- First gear of a toy's drive, on the shaft of a small 6 V motor that turns at up to 12,500 rpm.
- Shaft: 2 mm across, knurled, ending 9 mm from the motor's face. The motor's front boss takes up the first 1.6 mm.
- Mate: 34 teeth, module 0.5, 20°, profile shift −0.3, centre distance 11.5 mm. Its teeth lie 3.4 to 5.4 mm from the motor's face. The ratio is 34:12.
- From 10.1 mm off the motor's face another wheel's rim comes within 2.6 mm of the shaft's axis.
- It is fitted through a 7.8 mm hole with the motor.
- Torque: 2.1 mN m with the motor blocked, 3 mN m when a child pushes the toy.
- 100,000 a year; quiet running wanted.

Twelve teeth at 20° would be undercut at the root. A profile shift of +0.3 cures that and matches the mate's −0.3, so the centre distance stays at 11.5 mm. The tips are then 7.3 mm across and pass the 7.8 mm hole.

The load is small: 3 mN m at a 3 mm pitch radius is 1 N on the teeth. Acetal carries it easily, runs quietly on a plastic mate and can be moulded with finished teeth.

The teeth are 3.8 mm long and overlap the mate's 2 mm face at both ends. Beyond them a 4 mm hub carries on, slim enough to stay clear of the other wheel's rim.

The bore is 1.94 mm for a press fit on the knurled shaft, and blind. The pinion is pushed until the shaft's end meets the 1 mm cap, which sets its place 2.2 mm from the motor without a gauge.

CAD program (CadQuery, mm):

```python
"""Pinion. z = 0 is its end near the motor, 2.2 mm off the motor's face; z runs toward the shaft's end."""

import math
import cadquery as cq

FINE_DRAFT = 0.5  # degrees, on the hub; the bore is straight
PRESS = 0.06  # acetal hubs on steel, which is knurled under them
MODULE, PINION_TEETH, SHIFT, THINNING = 0.5, 12, 0.3, 0.06
ADDENDUM, DEDENDUM = 1, 1.35  # in modules: the teeth overlap even with the centres 0.3 mm too far apart
PINION_START, PINION_L, PINION_HUB_D, PINION_CAP = 2.2, 3.8, 4, 1
MOTOR_SHAFT = 2
MOTOR_SHAFT_L = 9


def tan(degrees):
    return math.tan(math.radians(degrees))


def post(d, z0, z1, draft=FINE_DRAFT):
    """A drafted boss: d across at its tip z1, growing toward its root z0."""
    height = z1 - z0
    return cq.Workplane("XY", origin=(0, 0, z0)).circle(d / 2 + height * tan(draft)).extrude(height, taper=draft)


def gear_outline(teeth, shift):
    """Involute teeth of 20 degrees, one of them on +x."""
    pitch, angle = MODULE * teeth / 2, math.radians(20)
    base, tip, root = pitch * math.cos(angle), pitch + MODULE * (ADDENDUM + shift), pitch - MODULE * (DEDENDUM - shift)
    involute = lambda a: math.tan(a) - a
    at_base = (MODULE * (math.pi / 2 + 2 * shift * math.tan(angle)) - THINNING) / (2 * pitch) + involute(angle)
    half = lambda r: at_base - involute(math.acos(min(base / r, 1)))

    def at(r, s, k):
        a = 2 * math.pi * k / teeth + s * half(r)
        return r * math.cos(a), r * math.sin(a)

    middle = (base + tip) / 2
    outline = cq.Workplane("XY").moveTo(*at(root, 1, -1))
    for k in range(teeth):
        outline = (
            outline.lineTo(*at(root, -1, k))
            .lineTo(*at(base, -1, k))
            .threePointArc(at(middle, -1, k), at(tip, -1, k))
            .lineTo(*at(tip, 1, k))
            .threePointArc(at(middle, 1, k), at(base, 1, k))
            .lineTo(*at(root, 1, k))
        )
    return outline.close()


PINION_DEEP = MOTOR_SHAFT_L - PINION_START


def pinion_bore():
    """Blind: the pinion is pressed home on the shaft's end."""
    r = (MOTOR_SHAFT - PRESS) / 2
    return (
        cq.Workplane("XZ")
        .polyline([(0, 0), (r + 0.3, 0), (r, 0.3), (r, PINION_DEEP), (0, PINION_DEEP)])
        .close()
        .revolve(360, (0, 0), (0, 1))
    )


result = (
    gear_outline(PINION_TEETH, SHIFT)
    .extrude(PINION_L)
    .union(post(PINION_HUB_D, PINION_L, PINION_DEEP + PINION_CAP))
    .cut(pinion_bore())
)
```
